A camera board must be backed by something flat, but its rear face is full of parts. Design the spacer that goes between it and the tilting holder behind. Positions are from the lens axis.

- Camera board: 25 x 24 mm, from 9.5 below to 14.5 above. It has 2.2 mm holes 10.5 to each side, level with the lens.
- On its back, a ribbon socket 20.6 mm wide stands 2.8 mm high, from 4 to 9.5 below. Small components fill the middle 13 mm, up to 10 above.
- A 16 mm ribbon leaves the socket downward.
- The holder has two bosses behind those holes, 7 mm across and 4.8 mm high, with open room between and below them. Its tabs leave 29 mm of height, from 14 below to 15 above.
- The camera weighs 3 g, so the load is slight.

Only one is needed, and no tooling is allowed.

The spacer is 3 mm acrylic, cut by laser in one pass. That is nominally thicker than the 2.8 mm socket. Sheet can come a few tenths thinner, but this does no harm: behind the socket the holder is open for another 4.8 mm.

Its outline is 28 mm square. That fits between the holder's tabs with 0.5 mm at each edge, and covers the camera board, flush at the top and with 1.5 mm to spare at each side. The upper corners are rounded by 4 mm.

The inside is cut away from below in two steps. The lower opening is 21.6 mm wide and ends 3.5 mm below the lens, which leaves 0.5 mm round the socket. Above it, a 14 mm opening for the small components ends at 10.5 mm. It leaves 0.5 mm at their sides and top. Its corner radii are 1 mm, which leaves 0.3 mm at the upper corners of their field; radii of 2 mm would cut 0.1 mm into these. What remains is an arch with a 4 mm crown and 3.2 mm legs. It is open at the bottom, so the ribbon can hang straight down.

The two 2.2 mm holes for M2 screws keep 2.4 mm of acrylic to the nearest edges. That is enough for a camera of 3 g.

The model, in CadQuery:

```python
"""Rear camera plate."""

import cadquery as cq

M2_CLEAR = 2.2
ACRYLIC = 3
CAMERA_PITCH = (21, 12.5)
PLATE_W, PLATE_LOW, PLATE_HOLES = 28, -13.5, [(s * CAMERA_PITCH[0] / 2, y) for y in (0, CAMERA_PITCH[1]) for s in (-1, 1)]

plate = (
    cq.Workplane("XY")
    .center(0, PLATE_LOW + PLATE_W / 2)
    .rect(PLATE_W, PLATE_W)
    .extrude(ACRYLIC)
    .edges("|Z and >Y")
    .fillet(4)
)

# room for the ribbon's socket and the parts on the camera's back
for width, height in ((21.6, 20), (14, 2 * PLATE_W - 8)):
    room = (
        cq.Workplane("XY", origin=(0, PLATE_LOW, 0))
        .rect(width, height)
        .extrude(ACRYLIC)
        .edges("|Z")
        .fillet(1)
    )
    plate = plate.cut(room)

plate = (
    plate.faces(">Z")
    .workplane(origin=(0, 0, 0))
    .pushPoints(PLATE_HOLES[:2])
    .hole(M2_CLEAR)
)

result = plate
```
